A pressure relief valve sits on top of an upright pipe on the transformer's cover. I need the piece that joins the two.

The pipe is steel, 88.9 mm outside with a 3.2 mm wall, and is cut square at the top. The valve's flange is 150 mm across and 10 mm thick, with six 11 mm holes on a 125 mm circle, the first at 30° to the centre line. Between your face and the valve's there is a rubber seal, closed to 4 mm on a steel ring of 92 mm outside and 80 mm inside.

It sees oil at 0.55 bar when the valve opens, and rain the rest of the time. The valve must come off with one spanner, from above. 200 a year.

The pipe is steel, so this is a ring of S235 to weld on its end. It is cut from 12 mm plate, tapped, and painted after welding.

The bore is 80, the same as the seal's steel ring, so the ring is backed over its whole width. It is also smaller than the pipe's 82.5 bore, so the flange simply sits on the pipe's end. The outside is 150, like the valve's.

The spanner has to work from above, so the six holes are tapped M10 and need no nuts. They go right through the plate and still stay out of the oil: they lie on a radius of 62.5, and the pipe ends at 44.5. That also leaves 13 mm beside the pipe for the weld.

A 25 mm bolt passes the valve's flange and the gap and has 11 mm of thread. The pressure lifts with only 0.055 × π/4 × 93² = 370 N, about 60 N a bolt.

CAD program (CadQuery, mm):

```python
"""Relief flange."""

import cadquery as cq

TAPPED_FLANGE_T = 12
RELIEF_FLANGE = (150, 125, 6)
PORT = (150, 80, 160, 16)  # square, bore, bolt circle, thread
PORT_D = PORT[1]

bore = PORT_D
t = TAPPED_FLANGE_T
hole = 10

d, circle, count = RELIEF_FLANGE

result = (
    cq.Workplane("XY")
    .circle(d / 2)
    .circle(bore / 2)
    .extrude(t)
    # Points on a circle: astride the X axis, with two on the Y axis.
    .copyWorkplane(cq.Workplane("XY"))
    .polarArray(circle / 2, 180 / count, 360, count)
    .circle(hole / 2)
    .cutThruAll()
)
```
